A humanoid robot's upper body, about 20 kg, turns on a waist drive, and this part holds that drive on the pelvis against 88 N m at peak. Heights are from the pelvis's flat deck, with x and y from the waist axis. The deck measures 112 × 71 mm. It has M5 threads at (±49, ±30) and 4 mm dowels standing 4 mm high at (33, 24) and (−33, −24). The drive is 90 mm across and 61 mm long, with its output face up, 67 mm above the deck. Its back has six M4 threads on an 82.5 mm circle, two 4 mm dowels on the same circle and a 57 mm window from which cables run down. A cover surrounds the part with a 99 mm hole, 15 to 19 mm above the deck. It works indoors, and 1,500 are made a year.

The drive's back lies 6 mm above the deck, so the floor is 6 mm thick. The drive's screws enter from below. Their heads sit in pockets that leave 2.5 mm of floor under them and keep them clear of the deck.

I cast the cup in A356 by the investment process, then skim the base and bore the seat. The barrel is 98 mm across, which passes the cover and leaves 4 mm round the drive. Twenty-four upright flutes take 1.5 mm of that. The cup grips 51 mm of the drive's length and ends 10 mm below the turning face.

The flange follows the deck's corners, where the M5 heads stand clear of the barrel. If the two deck dowels took all the torque, each would carry 88 / (2 × 0.0408) = 1.1 kN, or 86 MPa in shear. A 56 mm hole in the floor passes the cables.

CAD program (build123d, mm):

```python
"""Waist cup. z = 0 is the hip axis; the pelvis's deck, on which the cup stands, is at z = 49."""

import math
from collections import namedtuple
from dataclasses import dataclass
from functools import cache
from build123d import *

CUT = Mode.SUBTRACT
HERE = Location()
PELVIS_TO_WAIST = Vector(0, 0, 116)
SLIP = 0.05
LEAD_IN = 0.4
DOWEL = 4
PITCH = {2: 0.4, 2.5: 0.45, 3: 0.5, 4: 0.7, 5: 0.8, 6: 1.0, 12: 1.0}
CLEAR = {2: 2.2, 2.5: 2.9, 3: 3.4, 4: 4.5, 5: 5.5, 6: 6.6}
SPOT = {2.5: 5.2, 3: 6.2, 4: 8, 5: 10}  # counterbores for ISO 7380 button heads


@dataclass(eq=False)
class Drive:
    """Sizes of a hollow joint drive. Its output face is z = 0 and its body lies below."""

    name: str
    d: float  # housing
    barrel: float  # the link round it
    nose: float
    wall: float  # of the link in front of the housing
    bearing: tuple  # crossed roller: bore, outside, width
    hub: float  # the flange reaches so far into it
    gear: tuple  # planetary set: outside, length, the ring's pitch circle
    sun: tuple  # of its first stage: pitch circle, bore, length
    stator: tuple  # outside, bore
    core: float  # length of the stator's core and of the rotor
    coil: tuple  # how many, and their radial width
    dish: float  # the end turns reach so far into the rear shield
    board_d: float  # the driver board
    board_screws: float  # their circle
    collar: float  # rotor seat on the shaft
    ball: tuple  # rotor bearing: bore, outside
    tube: float
    pilot: float
    dowel: float
    count: int  # screws in each circle
    mount: float  # their thread in the housing
    circle: float  # of the housing's screws and dowels
    bolt: tuple  # output screws: thread, circle, length
    lengths: tuple  # housing screws: front, rear, and the two that close the drive
    cap: float  # its height
    dome: float  # height of the end cover
    cable: float  # the loom's holes are 2 wider than this, and its channels 3
    pin: tuple  # the two that key the gear ring to the housing: diameter, length
    key: tuple  # the dowels that key the housing: depth in its front, in the link, in its back
    lead: float  # a phase lead
    window: float  # in the cap
    loom_radius: float  # the two looms are soldered to the driver so far out on its y axis
    plug: tuple  # a loom's plug in its socket: width, length, height, distance from the axis

    def __post_init__(self):
        self.face = -self.wall - 1
        self.bearing_front = -2.5
        self.gear_front = self.bearing_front - self.bearing[2]
        self.hub_end = self.bearing_front - self.hub
        self.gear_back = self.gear_front - self.gear[1]
        self.stator_length = self.core + 2 * END_TURN
        self.stator_front = self.gear_back - SHIELD_GAP
        self.stator_back = self.stator_front - self.stator_length
        self.shield_back = self.stator_back - SHIELD_GAP + self.dish
        self.board_front = self.shield_back - BOARD_STAND - BOARD_PAD
        self.board_back = self.board_front - BOARD
        self.cap_front = self.shield_back - SHIELD_FLANGE
        self.end = self.cap_front - self.cap
        self.first = 0 if self.count == 6 else 45
        self.land = self.board_d + 1.2  # on the rear shield, for the driver board
        self.closing = 30 if self.count == 6 else 0
        self.coils = sum(self.stator) / 2 - 2.4
        self.dowel_length = 4 * self.dowel  # through link and flange into the carrier
        self.cable_way = self.d / 2 + self.cable / 2 + 1.5


END_TURN = 2
SHIELD_FLANGE = 1.5
SHIELD_GAP = 2
BOARD = 1.2
BOARD_STAND = 2.3
BOARD_PAD = 0.5
LARGE = Drive(
    "Large", d=90, barrel=98, nose=72, wall=5, bearing=(50, 66, 8), hub=4, gear=(74, 15.5, 67), sun=(17, 13.5, 3.2),
    stator=(76, 61), core=19.5, coil=(24, 4), dish=2, board_d=74, board_screws=57, collar=30, ball=(15, 24), tube=10, pilot=20, dowel=4,
    count=6, mount=4, circle=82.5, bolt=(5, 38, 20), lengths=(10, 20, 14), cap=8, dome=18, cable=4, pin=(6, 8), key=(6, 4, 6.5), lead=2, window=57, loom_radius=21, plug=(14, 28, 7, 15),
)


def peg(place, d, z0, z1, d1=None):
    """A cylinder on the place's z from z0 to z1, or a cone that ends at diameter d1."""
    plane = Plane(place * Pos(0, 0, z0) * Rot(0 if z1 > z0 else 180, 0, 0))
    return Solid.make_cone(d / 2, d1 / 2, abs(z1 - z0), plane) if d1 else Solid.make_cylinder(d / 2, abs(z1 - z0), plane)


def outline(points, plane=Plane.XY):
    """A face through corners (u, v) or (u, v, radius)."""
    face = Face(Wire.make_polygon([p[:2] for p in points]))
    if face.normal_at().Z < 0:
        face = Face(Wire.make_polygon([p[:2] for p in points[::-1]]))
    for p in points:
        if len(p) > 2:
            face = face.fillet_2d(p[2], [face.vertices().sort_by_distance((*p[:2], 0))[0]])
    return plane * face


def lathe_profile(points, place=HERE):
    """A half section through corners (diameter, z) or (diameter, z, chamfer)."""
    corners, ring = [], [Vector(p[0] / 2, p[1]) for p in points]
    for k, p in enumerate(points):
        near = (ring[k - 1], ring[(k + 1) % len(ring)])
        corners += [ring[k] + (q - ring[k]).normalized() * p[2] for q in near] if len(p) > 2 else [ring[k]]
    return place * outline([(c.X, c.Y) for c in corners], Plane.XZ)


def circle_of(place, count, d, first=0):
    return [place * Rot(0, 0, first + 360 * k / count) * Pos(d / 2, 0, 0) for k in range(count)]


def flipped(place, z=0):
    return place * Pos(0, 0, z) * Rot(0, 180, 0)


Cut = namedtuple("Cut", "kind place d top bottom")


def cutter(cut):
    kind, place, d, top, bottom = cut
    if kind == "seat":
        side = [(d + 2 * LEAD_IN, top), (d, top - LEAD_IN), (d, bottom)]
    elif kind == "ream":
        side = [(d + 2 * LEAD_IN, top), (d, top - LEAD_IN), (d, bottom), (d - 0.2, bottom), (d - 0.2, bottom - 0.6), (0.2, bottom - 0.48 - 0.3 * d)]
    elif kind == "tap":
        side = [(d, top), (d, bottom), (d - PITCH[d], bottom), (d - PITCH[d], bottom - 2 * PITCH[d])]
    elif kind == "sink":
        side = [(2 * d, top + 1), (2 * d, top), (d, top - d / 2), (d, bottom)]
    else:
        return peg(place, d, top, bottom)
    return place * Solid.revolve(lathe_profile([(0, side[0][1]), *side, (0, side[-1][1])]), 360, Axis.Z)


def machine(cuts):
    add([cutter(c) for c in cuts if c.kind == "seat"], mode=CUT)
    add([cutter(c) for c in cuts if c.kind not in ("seat", "face", "stud")], mode=CUT)


def mount_places(s, seat):
    return circle_of(seat, s.count, s.circle, s.first)


def key_places(s, seat):
    return circle_of(seat, 2, s.circle, 90)


def easy(place, d, depth):
    """A reamed hole that slips over a dowel."""
    return Cut("ream", place, d + SLIP, 0, -depth - 0.5)


REAR_GRIP = 2.5  # floor under the heads of a drive's rear screws


def rear_seat(s, seat, mouth, floor, screws=None):
    """A drive that goes in cap first and is dowelled and screwed to the floor behind it."""
    holes = mount_places(s, flipped(seat, s.end))[:screws]
    return [
        Cut("seat", seat, s.d, mouth, s.end),
        *(Cut("spot", p, SPOT[math.ceil(s.mount)], floor + 0.5, REAR_GRIP) for p in holes),
        *(Cut("drill", p, CLEAR[s.mount], REAR_GRIP, -0.5) for p in holes),
        *(easy(p, s.mount, floor if floor < 2 * s.key[1] else s.key[1]) for p in key_places(s, seat * Pos(0, 0, s.end))),
    ]


FLUTES = 24
WAIST_SEAT = Pos(PELVIS_TO_WAIST)
PELVIS_DECK, CUP_FLANGE, CUP_TOP = 49, 6, 106
CUP_BOLTS = [(x, y) for x in (49, -49) for y in (30, -30)]
CUP_DOWEL = Pos(33, 24, PELVIS_DECK)
WAIST_CUP_CUTS = [
    Cut("face", flipped(HERE, PELVIS_DECK), 132, 0, 0),
    *rear_seat(LARGE, WAIST_SEAT, CUP_TOP - PELVIS_TO_WAIST.Z, CUP_FLANGE),
    *(Cut("drill", Pos(x, y, PELVIS_DECK), CLEAR[5], CUP_FLANGE - 0.5, -0.5) for x, y in CUP_BOLTS),
    *(easy(flipped(Rot(0, 0, turn) * CUP_DOWEL), DOWEL, CUP_FLANGE) for turn in (0, 180)),
]


@cache
def waist_cup_casting():
    with BuildPart() as cup:
        with BuildSketch(Plane.XY.offset(PELVIS_DECK)):
            Circle(LARGE.barrel / 2)
            with PolarLocations(LARGE.barrel / 2 + 0.5, FLUTES):
                Circle(2, mode=CUT)
        extrude(amount=CUP_TOP - PELVIS_DECK)
        with BuildSketch(Plane.XY.offset(PELVIS_DECK)):
            RectangleRounded(112, 72, 8)
            Circle(LARGE.barrel / 2 + 1)
        extrude(amount=CUP_FLANGE - 0.5)
        add(peg(HERE, 56, PELVIS_DECK, PELVIS_DECK + 10), mode=CUT)  # cable way
    return cup.part


casting = waist_cup_casting()
cuts = WAIST_CUP_CUTS

with BuildPart() as piece:
    add(casting)
    machine(cuts)

result = piece.part
```
